This piece joins the rod of a spring balancer to a pin on a robot's lower arm, and pulls with up to 32 kN each time the arm leans. From the pin's centre, the rod's shoulder, 60 mm across, seats at 78 mm; its M30 × 2 thread reaches in to 46 mm. On the pin sits a sealed spherical roller bearing, 40 × 80 × 28 mm, centred on the rod's line. The arm leaves 29 mm on one side of that line and 65 mm on the other. The bearing must be replaceable, and the rod must not unscrew. The maker has an iron foundry; 1,500 a year.

A ductile iron casting, laid flat, gives the eye and its neck in one piece, with only seat, neck face and threads to machine. It is 44 mm thick, so it keeps 7 mm clear on the tight side.

The bearing is pressed into a 79.98 mm seat against a lip with a 72 mm opening. A circlip in an 83.5 mm groove holds the other side, so the bearing comes out from there. At least 13 mm of wall stands round the bearing, except at the neck, where the hole for the rod's thread opens into the seat; the pull bears on the opposite side. The two walls together have about 1,240 mm², so 32 kN gives 26 MPa.

The neck is faced square for the rod's shoulder. A 31 mm counterbore, 5 mm deep, clears the end of the rod's thread. About 27 mm of thread then engages: 32 kN over half of π × 28 × 27 mm² is 27 MPa in shear. An M6 set screw from the side locks the rod.

The model, in build123d:

```python
"""Rod eye."""

import math
from collections import namedtuple
from functools import cache
from build123d import *

up = lambda x, y, z: Location((x, y, z))
down = lambda x, y, z: Plane((x, y, z), (1, 0, 0), (0, 0, -1)).location
near = lambda x, y, z: Plane((x, y, z), (1, 0, 0), (0, -1, 0)).location
far = lambda x, y, z: Plane((x, y, z), (1, 0, 0), (0, 1, 0)).location
fore = lambda x, y, z: Plane((x, y, z), (0, 1, 0), (-1, 0, 0)).location
aft = lambda x, y, z: Plane((x, y, z), (0, 1, 0), (1, 0, 0)).location
lift = lambda z: Pos(0, 0, z)
box_of = lambda u0, u1, v0, v1, r=0: [(u0, v0, r), (u1, v0, r), (u1, v1, r), (u0, v1, r)]
FLIP = Rot(180, 0, 0)
Bore = namedtuple("Bore", "at d depth inner cored lead keep fine", defaults=(0, False, 0, 0, False))  # inner: no metal inside it; keep: a spigot that stays; fine: bored to IT6
Flat = namedtuple("Flat", "at corners high cutter")  # a milled face, with the cutter's radius in its corners
Hole = namedtuple("Hole", "at d depth size pitch thread reamed fixture point spot", defaults=(0, 0, 0, False, False, 0, False))  # point: the depth of the drill's cone, where it is drawn; spot: a flat floor
Undercut = namedtuple("Undercut", "at d depth")  # a groove in the wall of a bore, or a recess behind it
Ring = namedtuple("Ring", "bore outer width")
Circlip = namedtuple("Circlip", "groove thick wide lug")
STOCK = 3
DRAFT = 2
LEAD_IN = 0.8
seat_d = lambda ring: ring.outer - (0.02 if ring.outer < 100 else 0.04)  # ISO 286 N6 to P6, for a bearing's outer ring
PITCH = {3: 0.5, 4: 0.7, 5: 0.8, 6: 1, 8: 1.25, 10: 1.5, 12: 1.75, 16: 2, 24: 3}
REAMING, REAMER_SHORT = 0.3, 0.6  # stock on the diameter, and how far a reamer stops short of the drill
WORLD = Location()
EYE_SET_SCREW = 6
EYE_BEARING = Ring(40, 80, 28)
EYE_CIRCLIP = Circlip(83.5, 2.5, 7, 8.5)
CIRCLIP_PLAY = 0.15
ROD_THREAD = 30
EYE_NECK = 78
EYE_R = 54
EYE_THICK = 44
RELIEF_D = 31
RELIEF = 5


def winding(corners):
    """1 if the corners run anticlockwise, else -1."""
    return 1 if sum(a[0] * b[1] - a[1] * b[0] for a, b in zip(corners, corners[1:] + corners[:1])) > 0 else -1


def outline(plane, corners):
    """A sketch through corners (u, v) or (u, v, radius)."""
    with BuildSketch(plane) as sketch:
        Polygon(*[corner[:2] for corner in corners[::winding(corners)]], align=None)
        for u, v, *radius in corners:
            if radius and radius[0]:
                fillet(sketch.vertices().sort_by_distance((u, v, 0))[0], radius[0])
    return sketch.sketch


def pad(at, corners, height, draft=0, edge=0):
    """An outline raised from a place, with draft and a rounded top edge."""
    with BuildPart() as part:
        extrude(outline(Plane.XY, corners), height, taper=draft)
        if edge:
            fillet(part.faces().sort_by(Axis.Z)[-1].edges(), edge)
    return at * part.part


def prism(axis, corners, start, end, draft=0, edge=0):
    """A pad along "x", "y" or "z", from start to end; its corners are given on the other two axes."""
    forward = end > start
    at = {"x": (aft if forward else fore)(start, 0, 0), "y": (far if forward else near)(0, start, 0), "z": (up if forward else down)(0, 0, start)}[axis]
    hand = 1 if forward != (axis == "y") else -1
    return pad(at, [(u, hand * v, *r) for u, v, *r in corners], abs(end - start), draft, edge)


def turned(profile, at=WORLD):
    """A profile of (radius, height) or (radius, height, fillet), revolved about the place's z."""
    with BuildPart() as part:
        revolve(outline(Plane.XZ, profile), Axis.Z)
    return at * part.part


def disc(at, d, low, high):
    return at * lift(low) * Solid.make_cylinder(d / 2, high - low)


def boss(at, d, depth, draft=6):
    """A round boss whose top is the place."""
    return at * lift(-depth) * Solid.make_cone(d / 2 + depth * math.tan(math.radians(draft)), d / 2, depth)


def seat(at, d, depth, inner=None, lead=LEAD_IN):
    """A cored and bored seat; without inner it runs out into the open."""
    return Bore(at, d, depth, d if inner is None else inner, True, lead)


def flat(at, corners, high=STOCK, cutter=50):
    return Flat(at, [corner[:2] for corner in corners], high, cutter)


def circlip_groove(at, clip):
    """The place lies on the ring that the circlip holds."""
    return Undercut(at * lift(clip.thick + CIRCLIP_PLAY), clip.groove, clip.thick + CIRCLIP_PLAY)


def tap(at, size, thread, pitch=None):
    pitch = pitch or PITCH[size]
    return Hole(at, round(size - pitch + 0.01, 1), thread + 2 * pitch, size, pitch, thread)


def removed(cut):
    """The metal that one feature takes away."""
    if isinstance(cut, Flat):
        c = cut.corners
        return pad(cut.at, [(*here, cut.cutter / 2 * (winding([before, here, after]) == winding(c))) for before, here, after in zip(c[-1:] + c, c, c[1:] + c[:1])], cut.high + 0.5)
    if isinstance(cut, Undercut):
        return disc(cut.at, cut.d, -cut.depth, 0)
    r = cut.d / 2
    if isinstance(cut, Hole):
        mouth = [(cut.size / 2, 0), (cut.size / 2, -cut.thread), (r, -cut.thread)] if cut.size else [(r, 0)]
        floor = [(r - REAMING / 2, -cut.depth), (r - REAMING / 2, -cut.depth - REAMER_SHORT)] if cut.point and cut.reamed else []
        return turned([(0, 0), *mouth, (r, -cut.depth), *floor, (0, -cut.depth - cut.point)], cut.at)
    mouth = [(r + cut.lead, 0), (r, -cut.lead)] if cut.lead else [(r, 0)]
    return turned([(cut.keep / 2, 0), *mouth, (r, -cut.depth), (cut.keep / 2, -cut.depth)], cut.at)


def machine(cuts):
    """Takes the features out of the piece that is being built: faces first, then bores, then holes."""
    for kind in (Flat, Bore, Undercut, Hole):
        if solids := [removed(cut) for cut in cuts if isinstance(cut, kind)]:
            add(solids, mode=Mode.SUBTRACT)


EYE_LOCK = Pos(EYE_NECK - 16, 0)
EYE_OUTLINE = [(-EYE_R, -EYE_R, 52), (20, -EYE_R, 52), (EYE_NECK + STOCK, -30, 6), (EYE_NECK + STOCK, 30, 6), (20, EYE_R, 52), (-EYE_R, EYE_R, 52)]
EYE_CUTS = [flat(aft(EYE_NECK, 0, 0), box_of(-55, 55, -30, 30)), seat(lift(EYE_THICK / 2), 72, EYE_THICK + 1, lead=0),
            Bore(lift(EYE_THICK / 2), seat_d(EYE_BEARING), (EYE_THICK + EYE_BEARING.width) / 2, 72, lead=LEAD_IN), circlip_groove(lift(EYE_BEARING.width / 2), EYE_CIRCLIP),
            Bore(aft(EYE_NECK, 0, 0), RELIEF_D, RELIEF), tap(EYE_LOCK * lift(EYE_THICK / 2), EYE_SET_SCREW, 10), tap(aft(EYE_NECK - RELIEF, 0, 0), ROD_THREAD, 48 - RELIEF, 2)]


@cache
def rod_eye_casting():
    with BuildPart() as eye:
        add([prism("z", EYE_OUTLINE, 0, side * EYE_THICK / 2, DRAFT, 3) for side in (-1, 1)])
        add([boss(at, 62, EYE_THICK / 2, 3) for at in (WORLD, FLIP)], mode=Mode.SUBTRACT)
    return eye.part


with BuildPart() as eye:
    add(rod_eye_casting())
    machine(EYE_CUTS)

result = eye.part
```
